A navigation lidar stands on four levelling studs above a short steel pedestal. Design the plate that closes the pedestal and holds the studs.

- The pedestal is a square tube, 170 mm outside with 4 mm walls. The plate sits on its upper end and is fixed for good.
- The M10 studs stand on a 132 mm square, centred on the tube. Nuts on them set the lidar's level and must not drift.
- Lidar and carrier weigh about 2.7 kg and stand 90 mm above the plate.
- The lidar's body comes down to 10 mm above the plate's upper face.
- Its 8 mm cable with a plug runs down through the middle of the tube.

The truck jolts over floor joints all day, and any play here shows up as position error. Need: 120 a year.

The load is small, but the studs must stand firm. I use 8 mm S355, cut by laser, with four tapped M10 holes. That gives each stud five full turns of thread, and a nut on the upper face locks it. Tapping the plate means that no nut has to be held inside the closed tube.

The studs' square leaves 10 mm between each thread and the tube's inner wall, so they stand close to the walls and the plate hardly bends.

The plate is 182 mm square, 6 mm larger than the tube on every side. That ledge takes a fillet weld from below and leaves the upper face clean. The corners are rounded to 12, since people reach in here to level the lidar. A 30 mm hole in the middle passes the cable with its plug. Only the studs and their nuts stand above the plate.

The model, in OpenSCAD:

```openscad
// Pedestal top.

$fn = 96;

PEDESTAL_T = 8;
PEDESTAL_TUBE = 170;
LEVEL_PITCH = 132;
SIDES = [-1, 1];

eps = 0.01;

// Plain holes right through. At a thread's own diameter they are tapped.
module bore(diameter) {
    translate([0, 0, -eps])
        cylinder(d = diameter, h = PEDESTAL_T + 2 * eps);
}

// An upright block with round corners that stands on a point.
module block(width, length, height, radius) {
    linear_extrude(height)
        offset(r = radius)
            square([width - 2 * radius, length - 2 * radius], center = true);
}

difference() {
    block(PEDESTAL_TUBE + 12, PEDESTAL_TUBE + 12, PEDESTAL_T, 12);
    for (x = SIDES, y = SIDES)
        translate([x * LEVEL_PITCH / 2, y * LEVEL_PITCH / 2, 0])
            bore(10);
    bore(30);
}
```
